Above the battery door in a robot's side, the skin needs a small panel that covers the frame rail. It is one of a pair that meets in the middle.

Positions: x from the robot's middle, z from the floor.
- The door's top edge is at z 99, its front edge at x −86.5.
- The neighbouring side panel ends at x −87.5 below z 124 and at x −101 above it.
- The other panel of the pair begins at x +1; the seam there is 2 mm, all others 1 mm.
- The skirt ends at z 150.
- Behind it, a rail centred on z 132 takes M4 nuts in a slot, from x −105 on. Its face is 2 mm inside the skin's outer face.
- People brush past it; edges must not cut. Knocks from shoes and trolleys.
- One part for the left and right sides, 120 a year.

Shoes and trolleys would chip paint, so I use bare 304 stainless, 2 mm to fill the skin's depth. It is laser-cut and brushed on both faces. The brushing also breaks all cut edges by 0.3 mm.

With both faces alike and no bends, the panel can be turned over, and one part serves left and right.

The outline follows its neighbours at the given seams: from z 100 to 150, and from x −1 to −86.5, in line with the door's front edge. Above z 125 it steps out to x −100. The step gives room for a screw at x −95, with 5 mm of panel beyond its centre, enough to lie under the whole M4 head.

The second screw is at x −25. Both sit at z 132, on the rail's slot, in 4.5 mm holes. Corners have a 3 mm radius.

The part in CadQuery (millimetres):

```python
"""Front lintel panel, drawn flat: x is from the robot's middle, y is the height from the floor (z in the brief), z is the thickness."""

import cadquery as cq

CLEAR = {3: 3.4, 4: 4.5, 5: 5.5, 6: 6.6}
SKIN = 2
PANEL_R = 3
EDGE_BREAK = 0.3  # on the cut edges of the skin and the plates
SEAM, CENTRE_SEAM = 1, 2
SKIRT_HIGH = 150
SKIRT_ROWS = (32, 57, 107, 132)
LINTEL_STEP = 124.5
JAMB_REACH, LINTEL_REACH = 8, 5.5
LINTEL_SCREW_X = 25
DOOR_POST_XS = (-95, 105)
DOOR_Z = 59.5
DOOR_H = 79


def door_post(end):
    return DOOR_POST_XS[end > 0]


def lintel_screws(end):
    return [(door_post(end), SKIRT_ROWS[3]), (end * LINTEL_SCREW_X, SKIRT_ROWS[3])]


end = -1
edge_break = EDGE_BREAK

gap, low, seam = SEAM / 2, DOOR_Z + DOOR_H / 2 + SEAM, end * CENTRE_SEAM / 2
jamb, step = door_post(end) - end * (JAMB_REACH + gap), door_post(end) + end * (LINTEL_REACH - gap)
corners = [(seam, low), (jamb, low), (jamb, LINTEL_STEP + gap), (step, LINTEL_STEP + gap), (step, SKIRT_HIGH), (seam, SKIRT_HIGH)]

panel = (
    cq.Workplane("XY")
    .polyline(corners)
    .close()
    .extrude(SKIN)
    .edges("|Z")
    .fillet(PANEL_R)
    .faces("|Z")
    .edges()
    .chamfer(edge_break)
    .faces(">Z")
    .workplane(origin=(0, 0, SKIN))
    .pushPoints(lintel_screws(end))
    .hole(CLEAR[4])
)

result = panel
```
